A servo motor turns a robot's base axis through this pinion. The motor's shaft is 24 mm in diameter and 50 mm long from a 30 mm shoulder, with an 8 mm wide key that stands 3 mm proud and an M8 thread in its end. The mating gear has 108 teeth of module 2 at 20°, is 16 mm wide, and lies from 35 to 51 mm beyond the shoulder; the two axes are 134 mm apart. Torque is 16 N m continuous and 40 N m at peak, in both directions, at up to 4,250 rpm in oil. The motor's bearings must not take a press-fit force. Our shop can't grind teeth. We use 1,500 a year.

At 134 mm and module 2 the pair has 134 teeth in all, so this one has 26. The pinion makes about four turns for each of the gear's, so it gets the harder flank: 16MnCr5, hobbed, case-hardened, and lapped since we grind no teeth.

With no press fit allowed, the bore is ground to 24.02 mm and slides over the key by hand. The pinion is 50.5 mm long, half a millimetre more than the shaft. An M8 of class 12.9 and a washer therefore clamp it against the shoulder, with about 22 kN. The shoulder and the pinion's end are degreased first. Dry, friction there alone carries 22 kN × 0.15 × 13.5 mm = 45 N m, more than the peak, so the key does not hammer when the torque reverses. With oil left between them, at 0.10, it would carry only 30 N m.

The teeth take the last 20 mm and overlap the gear by 15.5 mm. The rest is a plain 40 mm hub, which leaves 4.7 mm of steel over the keyway.

CAD program (build123d, mm):

```python
"""Motor pinion. Its free end, with the teeth, is at z = 0; the motor's shoulder is at z = 50.5."""

import math
from dataclasses import dataclass
from build123d import *

PITCH = {3: 0.5, 4: 0.7, 5: 0.8, 6: 1, 8: 1.25, 10: 1.5, 12: 1.75, 14: 2, 16: 2}
CLEARANCE = {3: 3.4, 4: 4.5, 5: 5.5, 6: 6.6, 8: 9, 10: 11, 12: 13.5, 16: 17.5}
COUNTERBORE = {3: 6.5, 4: 8, 5: 9.5, 6: 11, 8: 14.5, 10: 18, 12: 20, 16: 26}
LEAD_IN = 0.5
LONG_LEAD_IN = 1.5  # of a seat that lies deep in a casting, where the fitter works by feel
SEAL_LEAD = math.tan(math.radians(20))  # an O-ring enters its bore by a cone of this slope, as long as its cord is thick
SNUG = 0.01  # in radius, what a pilot that centres a gear is under its H7 seat


@dataclass(frozen=True)
class Holes:
    """Holes whose mouths lie at a level and face a side. kind: drill, through, flat, ream, bore (a seat), deep bore, face, tap or tap through."""
    side: str
    level: float
    spots: list
    d: float
    depth: float
    kind: str = "through"
    fine: float = 0
    cord: float = 0  # of the O-ring that enters a seat

    @property
    def pitch(self):
        return self.fine or PITCH[self.d]

    @property
    def lead_in(self):
        """How wide and how long a seat's chamfer is."""
        return (self.cord * SEAL_LEAD, self.cord) if self.cord else (LEAD_IN, LEAD_IN if self.kind == "bore" else LONG_LEAD_IN)


@dataclass(frozen=True)
class Screws:
    """Cap screws whose heads face a side and bear at the seat's level; they pass the grip, then take their thread."""
    size: int
    length: int
    side: str
    seat: float
    spots: list
    grip: float
    sunk: float = 0

    def under(self, depth):
        return self.seat - depth * (1 if self.side[0] == "+" else -1)

    def clear(self, start=0, end=None):
        holes = [Holes(self.side, self.under(start), self.spots, CLEARANCE[self.size], (end or self.grip) - start)]
        return [Holes(self.side, self.under(-self.sunk), self.spots, COUNTERBORE[self.size], self.sunk, "flat")] * bool(self.sunk and not start) + holes

    def tapped(self, through=0):
        return [Holes(self.side, self.under(self.grip), self.spots, self.size, through or self.length - self.grip + 2 * PITCH[self.size], "tap through" if through else "tap")]


def ring(radius, angles, centre=(0, 0), start=0):
    """Spots on a circle: so many at even steps, or at the angles listed."""
    angles = [start + 360 * k / angles for k in range(angles)] if isinstance(angles, int) else angles
    return [(centre[0] + radius * math.cos(math.radians(a)), centre[1] + radius * math.sin(math.radians(a))) for a in angles]


def oblong(u0, u1, v0, v1, radius=0):
    return [(u0, v0, radius), (u1, v0, radius), (u1, v1, radius), (u0, v1, radius)]


def bends(corners):
    """For each corner: its place, its radius and the unit directions to its two neighbours."""
    flat = [Vector(*c[:2]) for c in corners]
    return [(p, c[2] if len(c) > 2 else 0, (flat[k - 1] - p).normalized(), (flat[(k + 1) % len(flat)] - p).normalized())
            for k, (p, c) in enumerate(zip(flat, corners))]


@dataclass(frozen=True)
class Motor:
    half: float  # of the square frame
    length: float
    pilot: float
    shaft: float
    reach: float  # of the shaft
    key: float
    screws: Screws
    flange: float
    side: str  # that its sockets face
    plugs: tuple  # thread and place across, of the power plug and the resolver plug
    sunk: float = 0  # how far its smooth part reaches
    shoulder: float = 0  # how far its journals stand over the shaft's end, in radius

    @property
    def joint(self):
        """Where the end cover meets the case."""
        return self.length - 0.75 * self.half

    @property
    def sockets(self):
        """Keyed sockets in the end cover, or in its terminal box."""
        level, z = (self.half, self.length - 28) if self.side == "+X" else (self.half + 16, self.length - 18)
        return [Holes(self.side, level, [(across, z)], thread, PLUG_NOSE + 1, "tap through", 1) for thread, across in self.plugs]


MOTOR_SCREWS = Screws(10, 30, "+Z", 16, ring(82.5, 4, start=45), 16)  # IEC flange F165, with its spigot of 130
MAIN_MOTOR = Motor(70, 222, 130, 24, 58, 8, MOTOR_SCREWS, 16, "+X", ((23, -22), (23, 22)), shoulder=3)
PLUG_NOSE = 7
KEY_RISE = 3
SHAFT_END = 50  # IEC 60072 shaft end 24 x 50
MODULE, BACKLASH = 2, 0.04  # each gear's teeth are so much thinner
MOTOR_TEETH = 26
PINION_BORE_R, PINION_LONG = MAIN_MOTOR.shaft / 2 + SNUG, SHAFT_END + 0.5
MOTOR_PINION = [(PINION_BORE_R, 0), (MOTOR_TEETH + MODULE, 0), (MOTOR_TEETH + MODULE, 20), (20, 20), (20, PINION_LONG), (PINION_BORE_R, PINION_LONG)]
UNIT = {"X": Vector(1, 0, 0), "Y": Vector(0, 1, 0), "Z": Vector(0, 0, 1)}
CUT = Mode.SUBTRACT


def spot(axis, level, u, v):
    """The point at that level along the axis; u and v are the other two coordinates in their usual order."""
    return Vector({"X": (level, u, v), "Y": (u, level, v), "Z": (u, v, level)}[axis])


def about(axis, centre=(0, 0)):
    return Axis(spot(axis, 0, *centre), UNIT[axis])


def broken(corners, size=LEAD_IN):
    """An anticlockwise profile with a lead-in chamfer on each square outside corner."""
    out = []
    for corner, (p, radius, back, on) in zip(corners, bends(corners)):
        square = not radius and p.X > 0 and on.cross(back).Z > 0.99
        out += [((p + d * size).X, (p + d * size).Y) for d in (back, on)] if square else [corner]
    return out


def rounds(corners):
    """Each corner as its one point, or as the start, middle and end of its arc."""
    runs = []
    for p, radius, back, on in bends(corners):
        half = math.radians(back.get_angle(on)) / 2
        leg = radius / math.tan(half)
        runs.append([p + back * leg, p + (back + on).normalized() * (radius / math.sin(half) - radius), p + on * leg] if leg > 1e-4 else [p])
    return runs


def sketch(corners, place):
    runs, edges = [[place(p.X, p.Y) for p in run] for run in rounds(corners)], []
    for run, following in zip(runs, runs[1:] + runs[:1]):
        if len(run) == 3:
            edges.append(Edge.make_three_point_arc(*run))
        if (following[0] - run[-1]).length > 1e-5:
            edges.append(Edge.make_line(run[-1], following[0]))
    return Face(Wire(edges))


def outline(corners, axis="Z", level=0):
    """A sketch across the axis."""
    return sketch(corners, lambda u, v: spot(axis, level, u, v))


def profile(corners, axis="Z", centre=(0, 0)):
    """A sketch through the axis, to be revolved."""
    return sketch(corners, lambda r, h: spot(axis, h, centre[0] + r, centre[1]))


def turn(corners, axis="Z", centre=(0, 0), mode=Mode.ADD):
    """Revolves a profile."""
    return revolve(profile(corners, axis, centre), about(axis, centre), mode=mode)


def pad(corners, axis, start, end, mode=Mode.ADD):
    """Extrudes an outline."""
    return extrude(outline(corners, axis, start), end - start, dir=UNIT[axis], mode=mode)


def half_tooth(module, teeth, radius, backlash):
    """Half the angle that a 20 degree involute tooth takes up at that radius."""
    pressure = math.radians(20)
    roll = math.acos(min(1, module * teeth / 2 * math.cos(pressure) / radius))
    return (math.pi / 2 - backlash / module) / teeth + math.tan(pressure) - pressure - math.tan(roll) + roll


def spur_teeth(teeth):
    """The outline of a spur gear, with a tooth on +x."""
    pitch_r = MODULE * teeth / 2
    root, tip = pitch_r - 1.25 * MODULE, pitch_r + MODULE + 0.2
    start = max(pitch_r * math.cos(math.radians(20)), root)
    flank = [(r, half_tooth(MODULE, teeth, r, BACKLASH)) for r in (start, pitch_r, tip)]
    runs = [[(r, 2 * math.pi * k / teeth + side * a) for r, a in flank[::-side]] for k in range(teeth) for side in (-1, 1)]
    at, edges = lambda r, a: Vector(r * math.cos(a), r * math.sin(a)), []
    for k, (run, following) in enumerate(zip(runs, runs[1:] + runs[:1])):
        edges.append(Edge.make_three_point_arc(*(at(*p) for p in run)))
        link = [run[-1], *([(root, run[-1][1]), (root, following[0][1])] if k % 2 and start > root else []), following[0]]
        edges += [Edge.make_line(at(*a), at(*b)) for a, b in zip(link, link[1:])]
    return Face(Wire(edges))


def cut_teeth(teeth):
    extrude(Pos(0, 0, -60) * spur_teeth(teeth), 120, dir=UNIT["Z"], mode=Mode.INTERSECT)


def keyway(motor, start, end, mode=CUT):
    """A DIN 6885 keyway on +x, or with Mode.ADD the key itself."""
    pad(oblong(0, motor.shaft / 2 + KEY_RISE + 0.3 * (mode == CUT), -motor.key / 2, motor.key / 2), "Z", start, end, mode)


with BuildPart() as pinion:
    turn(broken(MOTOR_PINION))
    cut_teeth(MOTOR_TEETH)
    keyway(MAIN_MOTOR, 0, 60)

result = pinion.part
```
